This ring ends an underwater vehicle's pressure tube, fixes it to the frame and carries the electronics. z = 0 is the tube's end face, positive aft.

- Tube: end face 105.6 to 109 mm in diameter; mouth 105, 9.5 deep; seal bore 103 from 12 to 29 deep. Radial 3.4 mm holes 5.5 from the end, at 48, 132 and 270°.
- Frame plate: z = 8 to 20, bore 118.4, 4.5 mm holes on radius 64.5 at 0, 80, 100, 180, 225 and 315°.
- Removable cap, 118 mm, seats at z = 20: M3 screws on radius 54.5, every 60° from 30°. Its nuts need 93 mm diameter for 10 mm.
- Electronics: M3 posts at x = ±45.5 and an earth screw at y = 46.5, on the inner end.
- A zinc anode, M4.
- 300 m, salt water; 300 N aft through the plate's screws. 20 a year.

Turned from 6061-T6, then drilled, tapped and anodised: strong, light and easy to seal against. The threads are plugged during anodising and stay bare, because the film insulates: the lock screws earth the tube through their threads, and the anode protects the flange through its own. The spigot reaches 27 mm into the tube with two grooves of 98.2 mm floor, which squeeze 98 × 3 O-rings by 20%. Its first 9 mm are 104.8 across to fill the wide mouth. There the three lock threads sit, blind and outside the seals, so a screw cannot leak.

At depth the end load is 3 MPa × 8,330 mm² = 25 kN, and the tube's end face presses on the shoulder with 44 MPa.

A collar 138 mm across and 8 thick lies just forward of the frame plate. The tether's pull draws it against the plate instead of loading threads in plastic. The anode's thread is in the collar too, at 250°. The bore is 84 mm, opened to 93 for the nuts. A groove 1.5 deep in the end face takes the cap's 97 × 2 O-ring.

The part in build123d (millimetres):

```python
"""Stern flange."""

import math
from build123d import *

SIDES = (1, -1)


def polar(radius, angle):
    return radius * math.cos(math.radians(angle)), radius * math.sin(math.radians(angle))


PLATE_Y, PLATE_T = 190, 12  # inner face, thickness
PLATE_OUT = PLATE_Y + PLATE_T
HULL_D, HULL_HALF = 110, 182
HULL_SEAT = 103
HULL_MOUTH = 105
SPIGOT_L = 27
LAND_L = 9
LOCK_ANGLES, LOCK_Z, LOCK_THREAD = (48, 132, 270), 5.5, 6.5  # radial screws on serrated washers lock the tube to each flange and earth it
RING_D = 118
COLLAR_D, COLLAR_T, FLANGE_BORE = 138, PLATE_Y - HULL_HALF, 84
FLANGE_FACE = PLATE_OUT - HULL_HALF
FLANGE_SPIGOT = [(HULL_SEAT - 0.1, -SPIGOT_L, 1), (HULL_SEAT - 0.1, -LAND_L), (HULL_MOUTH - 0.2, -LAND_L, 0.5), (HULL_MOUTH - 0.2, 0)]
STERN_FLANGE_OUTSIDE = [*FLANGE_SPIGOT, (COLLAR_D, 0, 0.5), (COLLAR_D, COLLAR_T, 0.5), (RING_D, COLLAR_T), (RING_D, FLANGE_FACE, 0.5)]
FLANGE_INSIDE = [(FLANGE_BORE, FLANGE_FACE, 0.5), (FLANGE_BORE, -SPIGOT_L, 0.5)]
NUT_ROOM_D, NUT_ROOM_Z = 93, FLANGE_FACE - 10  # for the penetrators' nuts
STERN_FLANGE_INSIDE = [(NUT_ROOM_D, FLANGE_FACE, 0.5), (NUT_ROOM_D, NUT_ROOM_Z), (FLANGE_BORE, NUT_ROOM_Z, 0.5), FLANGE_INSIDE[1]]
HULL_GROOVE_D, HULL_GROOVE_W, HULL_GROOVES = 98.2, 4, (-22, -15.5)  # for O-rings 98 x 3
FACE_GROOVE = (96, 2.8, 1.5)  # mean diameter, width and depth of the face groove at the tube's other end; this flange shares the last two
CAP_GROOVE = (99, *FACE_GROOVE[1:])  # for the cap's O-ring 97 x 2
HULL_SCREW_R = 64.5
HULL_SCREWS = [polar(HULL_SCREW_R, a) for a in (0, 80, 100, 180, 225, 315)]  # at the stern
ANODE_AT = polar(HULL_SCREW_R, 250)
RING_SCREWS, RING_THREAD = [polar(54.5, 30 + 60 * k) for k in range(6)], 9
TRAY_POSTS = [(s * 45.5, 0) for s in SIDES]
FLANGE_EARTH = (0, 46.5)


def chamfered(corners, side=-1):
    """Corners (diameter, z, chamfer) as points (diameter, z); the end faces run toward the axis (side -1) or away from it."""
    path = [(corners[0][0] + side, corners[0][1]), *corners, (corners[-1][0] + side, corners[-1][1])]
    points = []
    for before, (d, z, *size), after in zip(path, path[1:], path[2:]):
        for other in (before, after) if size else ():
            run = math.hypot((other[0] - d) / 2, other[1] - z)
            points.append((d + (other[0] - d) * size[0] / run, z + (other[1] - z) * size[0] / run))
        if not size:
            points.append((d, z))
    return points


def half_section(outside, inside=None):
    """The half section of a turned piece, in the XZ plane."""
    points = chamfered(outside) + (chamfered(inside, 1) if inside else [(0, outside[-1][1]), (0, outside[0][1])])
    with BuildSketch(Plane.XZ, mode=Mode.PRIVATE) as sketch:
        Polygon(*[(d / 2, z) for d, z in points], align=None)
    return sketch.sketch


def band(inner, outer, start, end):
    """The half section of a plain ring or groove."""
    return half_section([(outer, start), (outer, end)], [(inner, end), (inner, start)])


def facing(point, axis, x=None):
    return Location(Plane(origin=point, x_dir=x, z_dir=axis))


def lock_places(d, z):
    return [Rot(0, 0, angle) * facing((d / 2, 0, z), (1, 0, 0)) for angle in LOCK_ANGLES]


FLANGE_LOCK_HOLES = lock_places(FLANGE_SPIGOT[-1][0], -LOCK_Z)


def hull_flange(outside, inside, face_groove):
    mean, wide, deep = face_groove
    with BuildPart(mode=Mode.PRIVATE) as flange:
        revolve(half_section(outside, inside), Axis.Z)
        for z in HULL_GROOVES:
            revolve(band(HULL_GROOVE_D, HULL_D, z - HULL_GROOVE_W / 2, z + HULL_GROOVE_W / 2), Axis.Z, mode=Mode.SUBTRACT)
        revolve(band(mean - wide, mean + wide, FLANGE_FACE - deep, FLANGE_FACE), Axis.Z, mode=Mode.SUBTRACT)
        with Locations(*[(x, y, FLANGE_FACE) for x, y in RING_SCREWS]):
            Hole(1.5, RING_THREAD)
        with Locations(*FLANGE_LOCK_HOLES):
            Hole(1.5, LOCK_THREAD)  # blind, on the wet side of the seals
    return flange.part


FLANGE_INNER_HOLES = [facing((x, y, -SPIGOT_L), (0, 0, -1)) for x, y in (*TRAY_POSTS, FLANGE_EARTH)]

with BuildPart() as flange:
    add(hull_flange(STERN_FLANGE_OUTSIDE, STERN_FLANGE_INSIDE, CAP_GROOVE))
    with Locations(*HULL_SCREWS, ANODE_AT):
        Hole(2)
    with Locations(*FLANGE_INNER_HOLES):
        Hole(1.5, RING_THREAD)

result = flange.part
```
